The inner tube of a telescopic arm slides 400 mm inside an outer one, and near its tail needs a bearing on each of its four faces. The inner tube is 90 mm square with 10 mm walls and 9 mm corners, and has a 20 mm hole in each face; the outer tube is 98 mm square inside. A shim, 1.2 mm thick as fitted, lies under the bearing to take up wear. When the tube is drawn out, the bearing passes a pocket 60.4 mm wide. With the arm at full reach it carries 4.0 kN at up to 150 mm/s, greased but in dusty surroundings. Four per machine make 400 a year.

Between the tubes there are only 4 mm on each side. After the shim and 0.2 mm of play, 2.6 mm are left for the head, so it is a thin disc held by a spigot rather than a block with screws.

The head is 58 mm across. It lies wholly on the tube's 72 mm flat and passes the 60.4 mm pocket. Its running face, 56 mm inside the chamfer, carries 4,000 / 2,463 = 1.6 MPa, which is low for greased bronze. The chamfer keeps the edge from scraping grease off the tube.

The spigot is 20.07 mm for a press fit in the 20 mm hole. It is 10 mm long, so with the shim in place it ends 1.2 mm inside the wall and leaves the tube's bore free.

Phosphor bronze wears before the steel tube does. The button is turned and parted from bar, then faced to height.

The part in FreeCAD (millimetres):

```python
"""Slide button."""

import FreeCAD as App
import Part
from FreeCAD import Vector

BUSH_PRESS = 0.07
OUTER, INNER = (110, 6, 9), (90, 10, 9)  # side, wall, corner; both seamless
SLIDE_PLAY = 0.4
BUTTON_SHIM_T = 1.2
PAD_FACE = (INNER[0] + SLIDE_PLAY) / 2
BUTTON_D = 58
BUTTON_SPIGOT = 20


height, spigot, low = OUTER[0] / 2 - OUTER[1] - PAD_FACE - BUTTON_SHIM_T, (BUTTON_SPIGOT + BUSH_PRESS) / 2, -INNER[1]

spigot_tip = Part.makeCone(spigot - 0.5, spigot, 0.5, Vector(0, 0, low))
spigot_body = Part.makeCylinder(spigot, -low - 0.5, Vector(0, 0, low + 0.5))
button_body = Part.makeCylinder(BUTTON_D / 2, height - 1)
button_top = Part.makeCone(BUTTON_D / 2, BUTTON_D / 2 - 1, 1, Vector(0, 0, height - 1))

result = spigot_tip.multiFuse([spigot_body, button_body, button_top]).removeSplitter()
Part.show(result)
```
